Background: a walking robot's pelvis is wrapped by a belt in two pieces, and this is the rear one. It hides the waist drive and the cables round it. Datum: middle of the hip axis, x left, y rear, z up, mm.

Requirements:
- Fix to two flat brackets with outer faces at x ±143, each with one M3 thread at y 86, z 290.
- Meet the front belt, which ends at y 70. There it spans z 251 to 319, with its sides at x ±166, drawn in to ±154 at the bottom.
- Clear the pelvis, whose rear plate reaches y 108 and whose deck corners lie at x ±140, y 98.
- Clear the torso, which turns ±45° above it. Its underside is at z 329.
- Let the hip cables out rearward underneath, at up to z 249.
- Carry no load but knocks. 20 a year.

The torso above and the cables below fix the height: a band from z 251 to 319 stays 10 mm under the turning frame and just above the cables. It is a U of 2.5 mm skin, open at top and bottom. The back is flat at y 146, and bevelled corners lead into the sides.

Sintered PA12, painted, needs no tool and gives the bevels and the screw bosses in one piece. One 11 mm boss on each side reaches in to its bracket, with the M3 head on a 3 mm floor below the surface.

Both screws lie on one line across the robot, so only friction keeps the band from tipping. The 1 mm seam limits that: its lower corner is 39 mm below the screws and meets the front belt after about 1.5°. For a cover that carries nothing, I accept this and save two brackets.

The model, in CadQuery:

```python
"""Belt back."""

import cadquery as cq

CLEAR = {2.5: 2.9, 3: 3.4, 4: 4.5, 5: 5.5, 6: 6.6}
DECK_HALF = 140
BELT_BRACKET = 3
WALL, SEAM, BOSS_D, WELL_D, BOSS_FLOOR = 2.5, 1, 11, 6.6, 3
BELT_HALF = 166
BELT_PLAN = [(-BELT_HALF, 0), (BELT_HALF, 0), (BELT_HALF, 105), (120, 146), (-120, 146), (-BELT_HALF, 105)]
BELT_FLARE = [(-149, 240), (149, 240), (194, 330), (-194, 330)]     # seen from the front
BELT_BOTTOM, BELT_TOP, BELT_SEAM_Y = 251, 319, 70
BELT_BOSSES = [(86, 290)]
BELT_SEAT = DECK_HALF + BELT_BRACKET
FAR = 1000


def faceted(blend, inset=0):
    """The rear of the belt bounded by flat facets, with their edges blended; inset moves its whole surface inward."""
    plan = cq.Workplane("XY", origin=(0, 0, 200)).polyline(BELT_PLAN).close()
    flare = cq.Workplane("XZ", origin=(0, 200, 0)).polyline(BELT_FLARE).close()
    if inset:
        plan = plan.offset2D(-inset, "intersection")
        flare = flare.offset2D(-inset, "intersection")
    body = plan.extrude(200).intersect(flare.extrude(210))
    return body.edges("not (<Y or >Z or <Z)").fillet(blend - inset)


def screw_bosses(belt, side):
    """Bosses from a seat on the frame out to the skin, each with a well for an M3 button head."""
    def rods(start, end, d):
        return (
            cq.Workplane("YZ", origin=(side * start, 0, 0))
            .pushPoints(BELT_BOSSES)
            .circle(d / 2)
            .extrude(side * (end - start))
        )

    return (
        belt.union(rods(BELT_SEAT, BELT_HALF - 1, BOSS_D))
        .cut(rods(BELT_SEAT - 1, BELT_SEAT + 150, CLEAR[3]))
        .cut(rods(BELT_SEAT + BOSS_FLOOR, BELT_SEAT + 150, WELL_D))
    )


def make_belt_back():
    keep = (
        cq.Workplane("XY", origin=(0, BELT_SEAM_Y + SEAM, BELT_BOTTOM))
        .box(FAR, FAR, BELT_TOP - BELT_BOTTOM, centered=(True, False, False))
    )
    belt = faceted(10).cut(faceted(10, WALL)).intersect(keep)
    for side in (1, -1):
        belt = screw_bosses(belt, side)
    return belt


result = make_belt_back()
```
